Six fixed leads leave a linear module side by side, and a pull on them must not reach the motor or the sensors. Design the pieces that hold them on the channel's floor, one under the leads and one over them; 2,000 pieces a year in all. From the channel's centreline the leads lie at +4.5 and -4.5 (6 mm thick), +22 (3.4 mm), and -18.5, -22 and -25.5 (2.5 mm), all with their centres in one plane. Two M3 screws come from above at ±13 into the floor. The leads are laid in from above with their plugs already on, and must come out again when the motor is changed. They bend as they leave, so no sharp edge may bear on them. The place is dry, and the clamp must not conduct.

If the pieces part in the plane of the leads' centres, the upper one is the lower one turned over across the leads, and every groove still meets its partner. So all 2,000 come from one open-and-shut mould, with 1 degree of draft and no slides. PA6-GF30 insulates and stays stiff between the screws.

Each half is 14 x 58 x 5 mm. Under the 6 mm leads that leaves at least 1.7 mm of plastic. A groove of the lead's own size would only guide it, so a rib in the middle of each one takes a tenth off the diameter: a 6 mm lead is pinched to 5.4. The mouths flare by 0.3 mm so that a bent lead does not lie on an edge.

The two 3.4 mm screw holes sit in the gaps between the thick leads and the thin ones, so the pressure reaches both groups.

The model, in FreeCAD:

```python
"""Cable clamp. The lower half; the upper one is the same piece turned over."""

import math

import FreeCAD as App
import Part
from FreeCAD import Vector

CLEAR = {3: 3.4, 4: 4.5, 5: 5.5, 6: 6.6}
MOTOR_LEAD_D, SENSOR_LEAD_D, EARTH_LEAD_D = 6, 2.5, 3.4
EXITS = {  # where each lead passes the cable clamp: y, diameter
    "power": (4.5, MOTOR_LEAD_D), "encoder": (-4.5, MOTOR_LEAD_D), "earth": (22, EARTH_LEAD_D),
    "near limit": (-18.5, SENSOR_LEAD_D), "home": (-22, SENSOR_LEAD_D), "far limit": (-25.5, SENSOR_LEAD_D),
}
GRIP_L = 14
GRIP_W = 58
GRIP_H = 5
GRIP_R = 1.5
GRIP_DRAFT = 1
GRIP_SCREW_Y, GRIP_SQUEEZE, GRIP_RIB, GRIP_FLARE = 13, 0.1, 3, 0.3  # a rib in each groove takes a tenth off the lead's diameter


def mirrored(half):
    """A whole outline from its right half, listed from the bottom up."""
    return [*half, *[(-u, v) for u, v in reversed(half)]]


def rounded_rectangle(length, width, radius, z):
    """A centred rectangular wire with rounded corners, at height z."""
    corners = []
    for sx, sy, start in [(1, 1, 0), (-1, 1, 90), (-1, -1, 180), (1, -1, 270)]:
        centre = Vector(sx * (length / 2 - radius), sy * (width / 2 - radius), z)
        angles = [math.radians(start + a) for a in (0, 45, 90)]
        corners.append([centre + Vector(radius * math.cos(a), radius * math.sin(a), 0) for a in angles])
    edges = []
    for corner, following in zip(corners, corners[1:] + corners[:1]):
        edges.append(Part.Arc(*corner).toShape())
        edges.append(Part.LineSegment(corner[2], following[0]).toShape())
    return Part.Wire(edges)


def cable_clamp_blank():
    inset = GRIP_H * math.tan(math.radians(GRIP_DRAFT))
    bottom = rounded_rectangle(GRIP_L - 2 * inset, GRIP_W - 2 * inset, GRIP_R - inset, -GRIP_H)
    top = rounded_rectangle(GRIP_L, GRIP_W, GRIP_R, 0)
    return Part.makeLoft([bottom, top], True, True)


clamp = cable_clamp_blank()
for y, diameter in EXITS.values():  # grooves with flared mouths and a gripping rib
    r, end = diameter / 2, GRIP_L / 2
    outline = mirrored([(end, 0), (end, r + GRIP_FLARE), (end - 4 * GRIP_FLARE, r), (GRIP_RIB, r), (GRIP_RIB / 2, (1 - GRIP_SQUEEZE) * r)])
    points = [Vector(u, y + v, 0) for u, v in outline]
    profile = Part.Face(Part.makePolygon(points + points[:1]))
    clamp = clamp.cut(profile.revolve(Vector(0, y, 0), Vector(1, 0, 0), 360))
for y in (-GRIP_SCREW_Y, GRIP_SCREW_Y):
    clamp = clamp.cut(Part.makeCylinder(CLEAR[3] / 2, GRIP_H + 2, Vector(0, y, -GRIP_H - 1)))

result = clamp
Part.show(result)
```
